A 300 mm spool of welding wire on a robot needs a housing against dust and spatter, and this piece is its back half; a clear lid laps 6 mm over its rim, 60 mm from the back. The datum is the spool's axis at the back of the housing: a steel arm behind and an axle flange inside are bolted together through this piece by three M8 screws on a 62 mm circle and an M10 in the middle, each in an 18 mm steel spacer 2.5 mm long, and the spool begins 20.5 mm from the back. The wire leaves 42 mm from the back, rising to the rear at about 42°, through an M10×1 ceramic eyelet some 220 mm behind the axis that should stand nearly square to it; 1,000 a year.

A tray this wide, with thin walls and 1,000 a year, suits vacuum forming: one simple tool and no press. ABS forms well and takes workshop knocks. A 4.5 mm sheet is drawn down to walls of about 2.5 mm.

The body is a circle of 155 mm radius at the floor, drawn out to the rear into a spout of 20 mm radius. The spool clears the wall by about 6 mm. The spout does two jobs: it gives the wire a straight run from the winding, and its flat upper wall meets the wire within 8° of square, so the eyelet sits there in a 10.5 mm hole. That holds for a full spool with the wire coming off level with the eyelet; from the far side of the winding it comes in about 22° off square, and the eyelet's bell mouth has to guide it round.

Walls lean 3° so that the part leaves the tool, and the floor's inside edge is rounded to 8 mm so that the sheet does not thin out there.

The four bolt holes are 18.5 mm, to pass the spacers. They are there so that the screws clamp steel on steel, and the plastic cannot creep and let the spool work loose. Forming alone does not secure this. The sheet goes from a mouth of about 900 cm² to a tray of about 1,470 cm², so even if it is drawn evenly the floor comes out at 4.5 × 900 / 1,470 = 2.75 mm, 0.25 mm more than the spacers' length, and the screws would clamp the plastic. So the floor is milled from inside to 2.3 ± 0.1 mm over a 100 mm circle about the axis, when the holes are cut; the axle flange reaches 46 mm from the axis. The plastic then has 0.1 to 0.3 mm of play between arm and flange.

The model, in CadQuery:

```python
"""Spool cover. The origin is the spool's axis at the back of the housing; x points forward, y down and z toward the lid."""

import math
import cadquery as cq


def polar(r, angle):
    return r * math.cos(math.radians(angle)), r * math.sin(math.radians(angle))


SPOOL_BOLTS = [polar(62 / 2, a) for a in (0, 120, 240)]
SPOOL_HOLES = [*SPOOL_BOLTS, (0, 0)]
CONDUIT_HOLE = (66, 38)
SPOOL_ARM_RADIUS = 4
COVER_R, SPOUT_X, SPOUT_Y, SPOUT_R = 155, -232, 24, 20
COVER_DEPTH = 60
COVER_WALL = 2.5
COVER_DRAFT = 3
COVER_EDGE = 8
COVER_FLARE = 3
SPACER_D = 18  # steel rings carry the bolts' clamp through the cover
SEAT_D, SEAT_WALL = 100, 2.3  # under the axle flange the floor is milled to 2.3 +/- 0.1, thinner than the rings are long
WIRE_Z = CONDUIT_HOLE[1] + SPOOL_ARM_RADIUS
WIRE_HOLE_D = 10.5

# directions from the spool's axis to the spout and square to the two straight walls
SPOUT_ANGLE = math.degrees(math.atan2(SPOUT_Y, SPOUT_X))
WALL_TURN = math.degrees(math.acos((COVER_R - SPOUT_R) / math.hypot(SPOUT_X, SPOUT_Y)))
SPOUT_WALL = SPOUT_ANGLE + WALL_TURN
FAR_WALL = SPOUT_ANGLE - WALL_TURN

EYELET = (
    cq.Location((0, 0, 0), (0, 0, 1), SPOUT_WALL)
    * cq.Location((COVER_R + COVER_FLARE, -155, COVER_DEPTH), (0, 1, 0), COVER_DRAFT)
    * cq.Location(cq.Plane(origin=(0, 0, WIRE_Z - COVER_DEPTH), xDir=(0, 1, 0), normal=(1, 0, 0)))
)


def tray_form(depth, flare, wall=0):
    """A tray's inside, or with a wall its outside, from its open rim at z = 0 up to its floor."""
    def on_cover(angle):
        return polar(COVER_R + flare + wall, angle)

    def on_spout(angle):
        x, y = polar(SPOUT_R + flare + wall, angle)
        return SPOUT_X + x, SPOUT_Y + y

    return (
        cq.Workplane("XY")
        .moveTo(*on_cover(SPOUT_WALL))
        .threePointArc(on_cover(SPOUT_ANGLE + 180), on_cover(FAR_WALL))
        .lineTo(*on_spout(FAR_WALL))
        .threePointArc(on_spout(SPOUT_ANGLE), on_spout(SPOUT_WALL))
        .close()
        .extrude(depth + wall, taper=COVER_DRAFT)
        .faces(">Z")
        .edges()
        .fillet(COVER_EDGE + wall)
    )


COVER_FORM = (COVER_DEPTH - COVER_WALL, COVER_FLARE)

seat = cq.Workplane("XY", origin=(0, 0, SEAT_WALL)).circle(SEAT_D / 2).extrude(COVER_WALL + 1 - SEAT_WALL)
wire_outlet = (
    cq.Workplane(cq.Plane(EYELET))
    .workplane(offset=-0.5)
    .circle(WIRE_HOLE_D / 2)
    .extrude(COVER_WALL + 1)
)

result = (
    tray_form(*COVER_FORM, COVER_WALL)
    .cut(tray_form(*COVER_FORM))
    .mirror("XY", (0, 0, COVER_DEPTH / 2))
    .cut(seat)
    .copyWorkplane(cq.Workplane("XY", origin=(0, 0, COVER_WALL)))
    .pushPoints(SPOOL_HOLES)
    .hole(SPACER_D + 0.5)
    .cut(wire_outlet)
)
```
